- Sweeps cut parts off a 2120 mm wide router table and draws up the dust beneath it.
- Hangs from two air cylinders that lower it by 80 mm.
- Datum: underside of the cylinders' plates, at mid-table, on their screw line. M8 screws at ±480 and ±520 along.
- A suction trunk is welded on top; its 160 mm opening is centred 21 ahead and 60 to the near side.
- A 3 mm plate is welded onto each end and closes it.
- A rubber lip bears on the front, 121 ahead, with M5 screws 52 down at ±200, ±600 and ±1000. Its lower edge, 85 down, just touches the spoilboard when lowered.
- Room: 7 mm above the datum, 131 ahead.
- Load: a 198 kg board sliding with friction 0.4, 780 N at the lip's edge.
- 200 a year.

The part is both a push bar and a suction hood, so it becomes a channel that is open downwards. It is folded from 3 mm S235 after laser cutting: 200 wide, 70 high and 2100 long, which covers nearly the whole table width. The 70 mm walls stop 15 mm above the lip's edge, so only rubber comes near the spoilboard.

The 780 N spread over the length bends the front wall at the fold. With 0.37 N/mm at 85 mm, the stress is 32 / (3² / 6) = 21 MPa. The roof is stressed far more, since it carries the whole 780 × 85 = 66 300 N mm into the two cylinder plates, each 118 mm long. The push pulls the roof's front down off the plates, so it bends most along the screw line, where two 9 mm holes leave 100 of the 118 mm. Spread evenly, the stress there is about 66 300 / (2 × 100 × 3² / 6) = 221 MPa, and it rises further at the four screw heads. S235 yields at 235 MPa, so the roof as drawn is too weak there. A 6 mm steel bar, 200 long and 50 wide, must be welded under the roof at each plate, centred on the two screws and drilled for them, with screws M8 x 20. The roof then bends at the bar's front edge, with about 66 300 / (2 × 200 × 3² / 6) = 110 MPa.

The roof has a 160 mm suction hole and four 9 mm holes for the cylinder screws. It lies flat against the plates and so stays within the 7 mm above. Six clinch nuts in the front wall take the lip, so a worn lip can be changed from the front without reaching inside.

The model, in OpenSCAD:

```openscad
// Pusher. The origin lies on top of the roof, 21 ahead of the datum; X points ahead, Y to the far side and Z up.

$fn = 96;
eps = 0.01;

CLEAR_8 = 9;
CLINCH_D = 6.4;
GUIDED_PUSH = [120, 54, 140, 27, 43, 20, 18, 8, 12, 80];
GUIDED_TOOL = 20;
BEAM_X = -1427;
BEAM_W = 180;
BEAM_BACK = BEAM_X - BEAM_W / 2;
PUSHER_W = 200;
PUSHER_H = 70;
PUSHER_L = 2100;
PUSHER_T = 3;
PUSHER_SCREWS = row(400, 6);
PUSHER_LIP_UP = 18;
PUSHER_X = -1535;  // under the beam, so that its lip passes the table's end by 55 and stands over the end duct
PUSH_CYLINDER_Y = 500;
MOUNT_T = 12;
SUCTION_D = 170;
HEAD_Y = -60;

PUSHER_HOLES_X = BEAM_BACK - MOUNT_T - GUIDED_PUSH[3] - PUSHER_X;

// Evenly spaced places about a middle.
function row(pitch, count, middle = 0) =
    [for (k = [0 : count - 1]) middle + (k - (count - 1) / 2) * pitch];

function pair(half, middle = 0) = [middle - half, middle + half];

// A block below the X axis with its two upper corners rounded.
module rounded_top(w, h, r) {
    hull() {
        translate([-w / 2, -h]) square([w, h - r]);
        for (x = pair(w / 2 - r)) translate([x, -r]) circle(r);
    }
}

// The section of bent sheet.
module folded(w, h, t) {
    difference() {
        rounded_top(w, h, 2 * t);
        translate([0, -t]) rounded_top(w - 2 * t, h, t);
    }
}

// A hole up through the top sheet.
module top_hole(d) {
    translate([0, 0, -PUSHER_T - eps]) cylinder(d = d, h = PUSHER_T + 2 * eps);
}

difference() {
    rotate([90, 0, 0])
        linear_extrude(PUSHER_L, center = true)
            folded(PUSHER_W, PUSHER_H, PUSHER_T);

    translate([0, HEAD_Y, 0]) top_hole(SUCTION_D - 10, $fn = 192);

    for (mid = pair(PUSH_CYLINDER_Y), y = pair(GUIDED_TOOL, mid))
        translate([PUSHER_HOLES_X, y, 0]) top_hole(CLEAR_8);

    for (y = PUSHER_SCREWS)
        translate([PUSHER_W / 2 - PUSHER_T - eps, y, PUSHER_LIP_UP - PUSHER_H])
            rotate([0, 90, 0])
                cylinder(d = CLINCH_D, h = PUSHER_T + 2 * eps);
}
```
